- Carries the thrust bearing of a vertical ball screw in a syringe pump, and is the carriage's lower hard stop.
- Datum: x from the front plate's rear face, y from the pump's middle, z from its bottom.
- Bearing 16 × 5 mm on a 0.2 mm shim, axis at x 14.5, y 9. A retainer on top takes two M3 screws from below, 11.5 mm from the axis, on a line 25° from x towards +y.
- Front plate: 3 mm dowel at y 11, z 4.75; M3 thread at y 17, z 15.5.
- Side plate: face at y −14.7, M3 screw at x 27.2, z 4.75.
- Cover: inner face at y 20.7, M3 screw at x 5, z 4.75.
- A guide block comes down to z 4, over x 2 to 22 and y −15.2 to −5.2. The carriage stops at z 10 beside it, and at z 19.5 over the rest.
- Thrust: 270 N downward.
- 1,500 a year.

The shelf must hold 270 N at 14.5 mm from the plate and let the guide block dip past it. I mill it from 6061, 9.5 mm thick, so that the carriage lands on it 0.5 mm below its working end.

The bearing's seat is 16.01 mm wide and 5.2 mm deep, for bearing and shim. A 12.6 mm hole leaves a shoulder under the outer ring only, on a floor of 4.3 mm. The retainer's screw heads are sunk from below.

A corner notch clears the block by 2.2 mm behind and 0.8 mm beside it.

An ear 5 mm thick rises to 18.7 mm, just under the carriage, to lift the plate screw. Taken alone, that screw holds the moment with 270 × 14.5 / 15.5 = 253 N. At its root the ear then sees 253 × 6 / 30 mm³ = 51 MPa, which 6061-T6 bears easily. The dowel fixes the height, and a thread in the near edge ties the shelf to the side plate.

CAD program (CadQuery, mm):

```python
"""Lower shelf.

x runs from the front plate's front face, so it is 11 mm (PLATE_T) more than in the brief; y and z are the brief's.
"""

import math
import cadquery as cq

WIDTH = 44.4
SHEET = 1.5  # both covers
INSIDE = WIDTH / 2 - SHEET  # half the room between the covers
EDGE = 0.3  # broken edges
LEAD_IN = 0.4  # at the mouths of seats
M3 = (3, 0.5, 2.5)
CLEAR_M3 = 3.4
HEAD_BORE, HEAD_BORE_DEEP = 6.2, 3.2  # counterbore for an M3 cap screw
DRILL_POINT = 118
MOTOR_X = 64.5
BELT_CENTRES = 40
BELT_ANGLE = 13
SCREW_X = MOTOR_X - BELT_CENTRES * math.cos(math.radians(BELT_ANGLE))
SCREW_Y = BELT_CENTRES * math.sin(math.radians(BELT_ANGLE))
PLATE_T = 11
LOWER_T, LOWER_END, LOWER_EAR_Y, LOWER_EAR_TOP = 9.5, 43, 13.5, 18.7
EAR_T, SHELF_R = 5, 2
SHELF_NOTCH_X = 35.2
LOWER_NOTCH_Y = -4.4
LOWER_NOTCH_R = 2.2
OUTER_SCREW_Y = 17
LOWER_SCREW_Z = 15.5
TIE_X = 38.2
DOWEL_Y = 11
DOWEL_HOLE_DEEP = 4.2
DOWEL_FREE = 3.02
DOWEL_DRILL = 2.85
DOWEL_DRILL_DEEP = 4.8
COVER_TAP_DEEP, TIE_TAP_DEEP = 5.4, 6.5
RAIL_PLATE_T = 6
WALL_Y = RAIL_PLATE_T - INSIDE
BEARING_W = 5
BEARING_SEAT = 16.01
BEARING_SHOULDER = 12.6
PLAY_SHIM = (15.9, 10, 0.2)  # picked from 0.1 to 0.3, so that the retainer clamps the outer ring
LOWER_SEAT_DEEP = BEARING_W + PLAY_SHIM[2]
RETAINER_SCREW_R = 11.5
RETAINER_ANGLE = 25
COVER_SCREW = (16, LOWER_T / 2)
SIDES = (-1, 1)
RETAINER_SCREWS = [(SCREW_X + s * RETAINER_SCREW_R * math.cos(math.radians(RETAINER_ANGLE)),
                    SCREW_Y + s * RETAINER_SCREW_R * math.sin(math.radians(RETAINER_ANGLE))) for s in SIDES]


def drill_depth(thread, deep):
    """Full-size depth of the tap drill under a blind thread."""
    return deep + 1.6 * thread[1]


def point_length(d):
    return d / 2 / math.tan(math.radians(DRILL_POINT / 2))


def turned(section):
    """A turned piece about z, from the (diameter, z) of its section, which starts and ends on the axis."""
    return (
        cq.Workplane("XZ")
        .polyline([(d / 2, z) for d, z in section])
        .close()
        .revolve(360, (0, 0), (0, 1))
    )


def tapped_hole(thread, deep):
    """The room of a blind thread with its tap drill, below z = 0."""
    d, _, core = thread
    end = drill_depth(thread, deep)
    return turned([(0, -end - point_length(core)), (core, -end), (core, -deep), (d, -deep),
                   (d, -EDGE), (d + 2 * EDGE, 0), (0, 0)])


def seat(d, deep, lead_in=LEAD_IN):
    """The room of a bored seat with its lead-in, below z = 0."""
    return turned([(0, -deep), (d, -deep), (d, -lead_in), (d + 2 * lead_in, 0), (0, 0)])


def dowel_hole(d):
    """The room of a blind reamed hole, below z = 0."""
    end = DOWEL_DRILL_DEEP
    return turned([(0, -end - point_length(DOWEL_DRILL)), (DOWEL_DRILL, -end), (DOWEL_DRILL, -DOWEL_HOLE_DEEP),
                   (d, -DOWEL_HOLE_DEEP), (d, -EDGE), (d + 2 * EDGE, 0), (0, 0)])


# Shelf with its notched corner
shelf = (
    cq.Workplane("XY")
    .polyline([
        (PLATE_T, LOWER_NOTCH_Y),
        (SHELF_NOTCH_X, LOWER_NOTCH_Y),
        (SHELF_NOTCH_X, WALL_Y),
        (LOWER_END, WALL_Y),
        (LOWER_END, INSIDE),
        (PLATE_T, INSIDE),
    ])
    .close()
    .extrude(LOWER_T)
    .edges("|Z and >X")
    .fillet(SHELF_R)
    .edges(cq.selectors.NearestToPointSelector((SHELF_NOTCH_X, LOWER_NOTCH_Y, LOWER_T / 2)))
    .fillet(LOWER_NOTCH_R)
)

# Ear
shelf = shelf.union(
    cq.Workplane("XY")
    .box(EAR_T, INSIDE - LOWER_EAR_Y, LOWER_EAR_TOP, centered=False)
    .translate((PLATE_T, LOWER_EAR_Y, 0))
)

# Bearing seat, and the retainer's screws with their heads below
shelf = (
    shelf.cut(seat(BEARING_SEAT, LOWER_SEAT_DEEP).translate((SCREW_X, SCREW_Y, LOWER_T)))
    .cut(cq.Workplane("XY").center(SCREW_X, SCREW_Y).circle(BEARING_SHOULDER / 2).extrude(LOWER_T))
    .cut(cq.Workplane("XY").pushPoints(RETAINER_SCREWS).circle(CLEAR_M3 / 2).extrude(LOWER_T))
    .cut(cq.Workplane("XY").pushPoints(RETAINER_SCREWS).circle(HEAD_BORE / 2).extrude(HEAD_BORE_DEEP))
)

# Screw and dowel to the front plate
shelf = shelf.cut(
    cq.Workplane("YZ", origin=(PLATE_T, OUTER_SCREW_Y, LOWER_SCREW_Z)).circle(CLEAR_M3 / 2).extrude(EAR_T)
).cut(
    dowel_hole(DOWEL_FREE)
    .rotate((0, 0, 0), (0, 1, 0), -90)
    .translate((PLATE_T, DOWEL_Y, LOWER_T / 2))
)

# Threads for the tie and the cover
shelf = shelf.cut(
    tapped_hole(M3, TIE_TAP_DEEP)
    .rotate((0, 0, 0), (1, 0, 0), 90)
    .translate((TIE_X, WALL_Y, LOWER_T / 2))
).cut(
    tapped_hole(M3, COVER_TAP_DEEP)
    .rotate((0, 0, 0), (1, 0, 0), -90)
    .translate((COVER_SCREW[0], INSIDE, COVER_SCREW[1]))
)

result = shelf
```
